When the user leans on a hand drill, up to 200 N passes from the frame to the turning spindle through an 8 mm hardened steel ball. This part lies between the ball and the soft metal of the frame. It sits at the bottom of a greased blind bore, 9.5 mm in diameter, with the conical floor left by a 118° drill. Measured from where the full diameter ends, the ball's nearest point is 3.4 mm towards the mouth. The piece is dropped in through a side window, out of sight, and must not be able to turn over or go in the wrong way round. The yearly need is 30,000.

A ball on a flat makes a very small contact: 200 N on an 8 mm ball gives about 3.2 GPa. That calls for bearing steel, 100Cr6, hardened to about 61 HRC. The blank is headed in one blow, and both faces are ground.

The pad is 9.2 mm across, so it drops freely into the 9.5 mm bore. Its edge is bevelled at 31° to match the drill point, down to a 7.5 mm flat. The bevel spreads the load over 22 mm² of projected area, or 9 MPa on the frame. Seated there, the flat lies 0.6 mm beyond the end of the full bore, which sets the thickness at 4 mm.

Both sides are alike, so either may face the ball. Across its bevelled corners the pad measures 9.7 mm, more than the bore, so it cannot turn over inside.

CAD program (CadQuery, mm):

```python
"""Thrust pad. Bevelled on both sides, so that either one seats in the floor of the bore."""

from math import radians, tan
import cadquery as cq

thrust_pad_d, thrust_pad_t, thrust_face_d = 9.2, 4, 7.5  # too thick to turn over in the bore
point_slope = tan(radians(31))  # of the floor that a 118 degree drill leaves

bevel = (thrust_pad_d - thrust_face_d) / 2 * point_slope
pad = (
    cq.Workplane("XZ")
    .polyline([
        (0, 0), (thrust_face_d / 2, 0), (thrust_pad_d / 2, bevel), (thrust_pad_d / 2, thrust_pad_t - bevel),
        (thrust_face_d / 2, thrust_pad_t), (0, thrust_pad_t),
    ])
    .close()
    .revolve(360, (0, 0, 0), (0, 1, 0))
)

result = pad
```
